Stands between a round film drum and a small spectrograph's optics box, and passes the light. Datum: the light's axis on the drum's lid, z up; the drum's middle lies toward −y.

- Lid: two M4 screws come up through it at (±28, −16). It has two M4 threads at (±30, −46).
- The box's underside must stand at z = 80. It has a 56 mm bore, 2 mm deep, and three M4 screws on a 43 mm circle, one of them toward +y, that come down from inside.
- The box weighs up to 1.5 kg.
- A shutter, 36 mm across and 14 mm high, with an aperture of 12 mm, sits right over the lid. Its lead leaves by an M8 × 1 socket.
- Clear light path above the shutter: at least 25 mm.
- No stray light may enter. Vacuum.
- 4 a year.

One solid piece has no joints to leak light or shift the box, so foot and neck are milled from a single aluminium block.

The foot is a hexagon, about 119 mm over its rounded corners and 38 mm high. Its middle is shifted 22 mm toward the drum's, so more of it rests on the lid and it takes in the screws at y = −46. Those two go down through the foot. The other two come up from the lid into blind threads, which let no light through.

Above it a round neck of 55.9 mm rises to z = 82. Its last 2 mm enter the box's bore and centre it on the light. Three M4 threads in its end take the box's screws.

A 30 mm bore carries the light. From below it opens to 36.2 mm over 14.2 mm, where the shutter is bonded in flush. In a pocket only just as deep as the shutter is high, a shutter 0.1 mm too high would hold the foot off the lid and could tilt the box. The 0.2 mm to spare takes up such an error and the adhesive above the shutter, which is set flush with the foot on a flat plate while the bond cures. The socket's thread breaks into this pocket from the hexagon's nearest flat, so the lead is short.

CAD program (build123d, mm):

```python
"""Spectrograph block."""

import math
from functools import cache
from build123d import *

PITCHES = {3: 0.5, 4: 0.7, 5: 0.8, 6: 1.0, 8: 1.25, 10: 1.5, 12: 1.75, 20: 2.5}
CLEARANCE = {3: 3.4, 4: 4.5, 5: 5.5, 6: 6.6, 8: 9, 10: 11}
HEADS = {3: (5.5, 2.5), 4: (7, 3), 5: (8.5, 4), 6: (10, 5), 8: (13, 6), 10: (16, 8)}     # ISO 4762: head, key
LEAD_IN = 0.5
PILOT_PLAY = 0.1
SMALL_THREAD = 8
GLUE_GAP = 0.2
SPECTRO_BLOCK_SHIFT = 22
SPECTRO_BLOCK = (60, 38)
NECK = (56, 42)
LIGHT_HOLE = 30
SPECTRO_BLOCK_SCREWS, NECK_PCD = [(-28, -16), (28, -16)], 43
SPECTRO_TOP_SCREWS = [(-30, -46), (30, -46)]
SPECTRO_SHUTTER = (36, 12, 14)
NECK_PILOT = 2                                      # the neck enters the box so far
UP = (Align.CENTER, Align.CENTER, Align.MIN)
DOWN = (Align.CENTER, Align.CENTER, Align.MAX)
FLIP = Rot(180, 0, 0)


def polar(radius, angle):
    return radius * math.cos(math.radians(angle)), radius * math.sin(math.radians(angle))


def circle(pcd, count, start=0):
    """Points of a bolt circle."""
    return [polar(pcd / 2, start + 360 * k / count) for k in range(count)]


def top(points, z=0):
    """Places on a face that looks up."""
    return [Pos(x, y, z) for x, y in points]


def under(points, z=0):
    """Places on a face that looks down."""
    return [Pos(x, y, z) * FLIP for x, y in points]


def radial(angle, radius, z=0):
    """A place on the side of a piece: z points outward, y along the piece's axis."""
    return Rot(0, 0, angle) * Pos(radius, 0, z) * Plane.YZ.location


CENTRE = [(0, 0)]


def drill(places, d, depth):
    with Locations(*places):
        Cylinder(d / 2, depth, align=DOWN, mode=Mode.SUBTRACT)


def clear(places, size, depth, sunk=0):
    """Clearance holes for screws, counterbored by sunk."""
    drill(places, CLEARANCE[size], depth)
    if sunk:
        drill(places, HEADS[size][0] + 1.5, sunk)


def core_hole(size, pitch):
    return round(size - pitch + 0.01, 1)


def tap(places, size, depth, pitch=None):
    """Blind threads: the core hole runs three pitches deeper."""
    pitch = pitch or PITCHES[size]
    drill(places, size, depth)
    drill(places, core_hole(size, pitch), depth + 3 * pitch)


def seat(places, d, depth):
    """A fitting bore with its lead-in."""
    drill(places, d, depth)
    with Locations(*places):
        Cone(d / 2, d / 2 + LEAD_IN, LEAD_IN, align=DOWN, mode=Mode.SUBTRACT)


NECK_BOLTS = circle(NECK_PCD, 3, 90)
SHUTTER_SOCKET = radial(90, SPECTRO_BLOCK[0] * math.cos(math.radians(30)) - SPECTRO_BLOCK_SHIFT, SPECTRO_SHUTTER[2] / 2)


@cache
def make_spectrograph_block():
    """A hexagon, and on it the round neck about the light path."""
    (side, high), neck, tall = SPECTRO_BLOCK, NECK[0] - PILOT_PLAY, NECK[1] + NECK_PILOT
    with BuildPart() as part:
        with BuildSketch() as foot:
            with Locations((0, -SPECTRO_BLOCK_SHIFT)):
                RegularPolygon(side, 6)
            fillet(foot.vertices(), 4)
        extrude(amount=high)
        with Locations((0, 0, high)):
            Cylinder(neck / 2, tall, align=UP)
        chamfer(part.edges().group_by(Axis.Z)[-1], LEAD_IN)
        drill(under(CENTRE), LIGHT_HOLE, high + tall)
        seat(under(CENTRE), SPECTRO_SHUTTER[0] + GLUE_GAP, SPECTRO_SHUTTER[2] + GLUE_GAP)     # deeper than the shutter, which is bonded flush with the foot
        drill([SHUTTER_SOCKET], SMALL_THREAD, SPECTRO_BLOCK_SHIFT)
        tap(under(SPECTRO_BLOCK_SCREWS), 4, 13)
        clear(under(SPECTRO_TOP_SCREWS), 4, high)
        tap(top(NECK_BOLTS, high + tall), 4, 11)
    return part.part


result = make_spectrograph_block()
```
